Background: this is the arm that carries one side rotor of a spraying drone. Distances run inboard from the motor's axis.

Requirements:
- A cast sleeve, bore 50.2 mm, takes the inner end from 712 to 775 mm, with glue and two 4.8 mm rivets at 752 mm, one above and one below.
- The motor's mount and clamps grip it at 92 and 118 mm, bore 50 mm; a 6 mm peg enters from above at 104 mm.
- A spray bar grips it at 194 mm, bore 50 mm, with a 4 mm peg on each side. Its valve's wire enters from below at 199 mm.
- An 11 mm bundle of power wires runs inside.
- Leave 60 mm round the motor's axis free for wiring.
- Full thrust is 183 N upward. The rotor may rise 8 mm at most.
- Outdoors, with crop chemicals.
- 80,000 a year, made without composites.

The seats fix the outside at 50 mm, so what I choose is the alloy and the wall. At the sleeve's mouth the moment is 183 N x 0.712 m = 130 N·m. A 1.2 mm wall gives a second moment of area of 54,800 mm⁴, and the rotor rises 5.7 mm.

The weakest section is at the rivet holes, which lie in the top and bottom fibres. Even if the sleeve gave no help there, 138 N·m on 1,910 mm³ is only 72 MPa. 7075-T6 stands several times that, which leaves room for knocks. The tube weighs about 0.36 kg.

It is sawn to 705 mm and ends 70 mm from the motor's axis. All holes are drilled in one jig, because they clock the motor, the spray bar and the joint to each other. Each peg hole has 0.2 mm of play. The wire's hole is 9 mm. Paint protects the alloy from the chemicals.

CAD program (OpenSCAD, mm):

```openscad
// Long tube.

$fn = 192;

SIDE_ARM = 782;
TUBE_D = 50;
TUBE_WALL = 1.2;
// from the motor's axis
TUBE_END = -70;
PEG_X = -104;
PEG_D = 6;
SLEEVE_FLOOR = 7;
RIVET_D = 4.8;
RIVET_Z = 30;
DROP_X = -194;
LEAD_HOLE_X = -5;
eps = 0.1;

module tube() {
    translate([SLEEVE_FLOOR - SIDE_ARM, 0, 0])
        rotate([90, 0, 90])
            linear_extrude(SIDE_ARM - SLEEVE_FLOOR + TUBE_END)
                difference() {
                    circle(d = TUBE_D);
                    circle(r = TUBE_D / 2 - TUBE_WALL);
                }
}

module tube_holes() {
    // peg, through the top wall only
    translate([PEG_X, 0, TUBE_D / 2 - 4])
        cylinder(d = PEG_D + 0.2, h = 4 + eps);

    // rivet, through both walls
    translate([RIVET_Z - SIDE_ARM, 0, 0])
        cylinder(d = RIVET_D + 0.1, h = TUBE_D + 2, center = true);

    // the valve's lead and the drop bar's pegs
    translate([DROP_X + LEAD_HOLE_X, 0, -TUBE_D / 2 - eps])
        cylinder(d = 9, h = 5 + eps);
    translate([DROP_X, 0, 0])
        rotate([90, 0, 0])
            cylinder(d = 4.2, h = TUBE_D + 2, center = true);
}

difference() {
    tube();
    tube_holes();
}
```
